By hand and without tools, this part locks and frees a drone's folding arm: it pulls an M4 swing bolt with 1,200 N and must stay shut under vibration and spray. From the joint face, x outward, the bolt's axis runs at y = 21.7 from a pivot at x = 18 to a 7 mm barrel nut, which turns in this part; the pull lands on a hard steel face at x = -7.5, 14 mm wide with a 4.6 mm slot for the bolt. When shut it rests on a ridge 14 mm wide at y = 26, which has a 3 mm hole across it at x = 6, y = 21.7 for an M5 spring plunger; opened 80 degrees, it must let the bolt swing away, and 400 are needed a year.

Fast, repeatable tension calls for an eccentric, so the head of this lever is a cam of 5.5 mm radius, offset 0.8 mm from the barrel nut. It goes 15 degrees past centre, so the bolt's pull keeps it shut.

The eccentric asks at most 1,200 N x 0.8 mm = 0.96 N m. At the handle's tip, 70 mm from the pivot, that is 14 N before friction.

I mill it from 7075, because the cam meets steel along a narrow line, and anodise it. The head is 22 mm wide, and the 3 mm thick handle narrows to 12 mm.

Two cheeks, 14.4 mm apart, straddle the 14 mm ridge. A hole for the M5 plunger passes through both, so it can be fitted from either side. The 4.4 mm slot for the bolt ends where the screw stops the lever at 80 degrees.

The model, in CadQuery:

```python
"""Rear latch."""

import math
import cadquery as cq

PAD_Z = 7
RIDGE_Y = 26
DRAW_Y = 21.7
DRAW_D = 4
DRAW_SLOT = 4.4
CATCH_X = -6
STRIKE_T = 1.5
CAM_R, CAM_THROW, CAM_PAST, CAM_PRESS, CAM_NECK = 5.5, 0.8, 15, 0.02, 2.1
CAM_X, CAM_Y = CATCH_X - STRIKE_T + CAM_PRESS - CAM_R, DRAW_Y - CAM_THROW * math.sin(math.radians(CAM_PAST))
LATCH_X = CAM_X - CAM_THROW * math.cos(math.radians(CAM_PAST))
LATCH_NUT = 7
LATCH_OPEN = 80
LATCH, LATCH_HEAD, LATCH_T = {"front": (80, 15), "rear": (56, 12)}, (19, 22), 3  # end and width of the handles, and of the head
SAFETY_X = 6
SAFETY_THREAD = 5
SAFETY_CHEEK = (10, 17.2)
STRADDLE = PAD_Z + 0.2


def span(width, at=0):
    return at - width / 2, at + width / 2


kind = "rear"

(tail, handle), (neck, head), rear, back = LATCH[kind], LATCH_HEAD, CAM_X - CAM_R, RIDGE_Y + LATCH_T
(x0, x1), low = span(SAFETY_CHEEK[0], SAFETY_X), SAFETY_CHEEK[1]
slot_end = LATCH_X + LATCH_NUT / 2 * math.cos(math.radians(LATCH_OPEN) + math.asin(DRAW_D / LATCH_NUT))
cam_end = CAM_X + math.sqrt(CAM_R**2 - (RIDGE_Y - CAM_Y) ** 2)  # where the cam meets the underside of the lever

# Side profile: cam, safety cheeks and handle
side = (
    cq.Workplane("XY", origin=(0, 0, -head / 2))
    .moveTo(rear, CAM_Y)
    .threePointArc((CAM_X, CAM_Y - CAM_R), (cam_end, RIDGE_Y))
    .lineTo(x0, RIDGE_Y)
    .lineTo(x0, low)
    .lineTo(x1, low)
    .lineTo(x1, RIDGE_Y)
    .lineTo(tail, RIDGE_Y)
    .lineTo(tail, back)
    .lineTo(rear, back)
    .close()
    .extrude(head)
)
side = side.edges("|Z").edges(cq.selectors.BoxSelector((CAM_X, RIDGE_Y - 0.1, -1), (x1 + 1, RIDGE_Y + 0.1, 1))).fillet(CAM_NECK)
side = side.edges("|Z").edges("<Y").fillet(2)
side = side.edges("|Z").edges(">Y").edges("<X").fillet(4)

# Plan: wide head, narrower handle
half = [(rear, head / 2), (neck, head / 2), (neck + 5, handle / 2), (tail, handle / 2)]
plan = (
    cq.Workplane("XZ", origin=(0, back, 0))
    .polyline([*half, *[(x, -z) for x, z in half[::-1]]])
    .close()
    .extrude(back)
)
plan = plan.edges("|Y").edges(cq.selectors.BoxSelector((neck - 1, 0, -head), (neck + 6, back, head))).fillet(3.5)
plan = plan.edges("|Y").edges("<X").fillet(3)
plan = plan.edges("|Y").edges(">X").fillet(2)

part = side.intersect(plan)

# Gap between the safety cheeks
part = part.cut(
    cq.Workplane("XZ", origin=(SAFETY_X, RIDGE_Y, 0))
    .rect(x1 - x0 + 2 * (CAM_NECK + 1), 2 * STRADDLE)
    .extrude(RIDGE_Y)
)

# The slot's end meets the screw when the lever is open
part = part.cut(
    cq.Workplane("XZ", origin=((slot_end - 1) / 2, DRAW_Y + DRAW_SLOT / 2, 0))
    .slot2D(-1 - slot_end, DRAW_SLOT)
    .extrude(RIDGE_Y)
)

for x, diameter in [(LATCH_X, LATCH_NUT), (SAFETY_X, SAFETY_THREAD)]:
    part = part.cut(cq.Workplane("XY", origin=(x, DRAW_Y, -head / 2)).circle(diameter / 2).extrude(head))

result = part
```
